A walking robot's control board needs a case behind the hip bar. The bar's rear face is y = 0, and its web, 3 mm thick, spans z = 5 to 49. Four 4.5 mm holes in it, at x = ±51.5 and z = 13 and 30, take 3.9×13 tapping screws from the front. Cable grommets begin at x = ±59.

The board is 88×102×1.6, with its underside at z = 6, its middle at y = 61, and holes for 2.9×8 tapping screws 4 mm in from its edges. On both sides its plugs need openings from z = 6.7 up: 17×10 at y = 52 and 72, and 13×7 at y = 90. A rocker switch snaps into a 19.4×13 cut-out in the back. A screwed lid closes the top.

Someone may lean on the top rear edge with 100 N. Two a year, for indoor use.

I print this case in PA12 powder: two a year can't carry a mould, and the ears, posts and windows all come out in one piece.

It is 96 × 122 × 36 mm with 1.6 mm walls. The length follows from the board: the lid's 7 mm posts stand beyond its ends, 1.5 mm clear of it. Four short posts hold the board at z = 6. Their pilot holes run through the floor, and under a flat floor the sharp points of the 2.9×8 screws would come out by 0.4 mm. So the posts go on through the floor as feet 1.5 mm high, and the points end 1.1 mm inside them. With its feet the case is 37.5 mm high.

The bar's screws lie outside the box, so two ears, 9 wide, 26 high and 14 deep, stand at its front corners. They end at x = 56, 3 mm short of the grommets. Leaning on the rear edge gives 100 N × 122 mm = 12.2 N m. The case pivots on the web's lower edge, 25 mm under the upper screws and 8 under the lower ones, so each upper screw pulls with about 220 N. It has 10 mm of its length in the ear for that, about 7 of it full thread behind the point, which shears the PA12 with only 2.6 MPa.

The switch goes high in the back wall, off the middle.

The model, in build123d:

```python
"""Controller case."""

from functools import cache
from build123d import *

SMALL_TAPPING, LARGE_TAPPING = 2.9, 3.9
PILOT = {SMALL_TAPPING: 2.3, LARGE_TAPPING: 3.1}
SHELL = 1.6
SHELL_R = 2
SCREW_POST_D = 7
LID_SCREW_IN, PILOT_DEPTH = 5, 10
BOARD_T = 1.6
BOARD_HOLE_IN = 4
CONTROL_W = 96
CONTROL_D = 122
CONTROL_H = 36
CONTROL_Z = 668
CONTROL_BOARD, CONTROL_BOARD_Z = (88, 102), 6
CONTROL_FOOT = 1.5  # the board's posts go on under the floor, around the points of their 2.9 x 8 screws
CONTROL_SCREWS, CONTROL_SCREW_Z, EAR_W, EAR_L = (103, 17), 689.5, 9, 14
FEED_Y, PACK_Y, BUS_Y, PLUG_Z, PLUG_WINDOW, BUS_WINDOW = -9, 11, 29, 4.1, (17, 10), (13, 7)  # the sockets along the board's sides
SWITCH_AT, SWITCH_HOLE = (22, 26), (19.4, 13)
LOW = (Align.CENTER, Align.CENTER, Align.MIN)
HIGH = (Align.CENTER, Align.CENTER, Align.MAX)


def corners(width, length):
    return [(i * width / 2, j * length / 2) for i in (-1, 1) for j in (-1, 1)]


def facing(origin, normal, across=None):
    """A face to work from: holes go into it, screws lie on it."""
    across = across or ((0, 1, 0) if abs(normal[0]) == 1 else (1, 0, 0))
    return Plane(origin, across, normal).location


def bore(d, depth):
    Cylinder(d / 2, depth, align=HIGH, mode=Mode.SUBTRACT)


def screw_posts(height):
    """Posts that end on the current places, with a pilot hole for a tapping screw."""
    Cylinder(SCREW_POST_D / 2, height, align=HIGH)
    bore(PILOT[SMALL_TAPPING], min(PILOT_DEPTH, height + SHELL))


CONTROL_LID_HOLES = corners(CONTROL_W - 2 * LID_SCREW_IN, CONTROL_D - 2 * LID_SCREW_IN)
CONTROL_BOARD_HOLES = corners(*[size - 2 * BOARD_HOLE_IN for size in CONTROL_BOARD])
SWITCH_PLACE = facing((SWITCH_AT[0], CONTROL_D, SWITCH_AT[1]), (0, 1, 0))


@cache
def make_controller_case():
    """Origin under the middle of its front, which lies on the back of the bar. Packs, feeds and buses plug in through its sides"""
    with BuildPart() as case:
        with BuildSketch(), Locations((0, CONTROL_D / 2)):
            RectangleRounded(CONTROL_W, CONTROL_D, SHELL_R)
        extrude(amount=CONTROL_H)
        with Locations((0, CONTROL_D / 2, CONTROL_H)):
            Box(CONTROL_W - 2 * SHELL, CONTROL_D - 2 * SHELL, CONTROL_H - SHELL, align=HIGH, mode=Mode.SUBTRACT)
            with Locations(*CONTROL_LID_HOLES):
                screw_posts(CONTROL_H - SHELL)
        with Locations((0, CONTROL_D / 2, CONTROL_BOARD_Z)), Locations(*CONTROL_BOARD_HOLES):
            screw_posts(CONTROL_BOARD_Z + CONTROL_FOOT)
        with Locations(facing((0, 0, CONTROL_SCREW_Z - CONTROL_Z), (0, -1, 0))):
            with GridLocations(CONTROL_SCREWS[0], 0, 2, 1):
                Box(EAR_W, CONTROL_SCREWS[1] + EAR_W, EAR_L, align=HIGH)
            with GridLocations(*CONTROL_SCREWS, 2, 2):
                bore(PILOT[LARGE_TAPPING], EAR_L - SHELL)
        for y, size in ((FEED_Y, PLUG_WINDOW), (PACK_Y, PLUG_WINDOW), (BUS_Y, BUS_WINDOW)):
            with Locations((0, CONTROL_D / 2 + y, CONTROL_BOARD_Z + BOARD_T + PLUG_Z - PLUG_WINDOW[1] / 2)):
                Box(CONTROL_W, *size, align=LOW, mode=Mode.SUBTRACT)
        with Locations(SWITCH_PLACE):
            Box(*SWITCH_HOLE, SHELL, align=HIGH, mode=Mode.SUBTRACT)
    return case.part


result = make_controller_case()
```
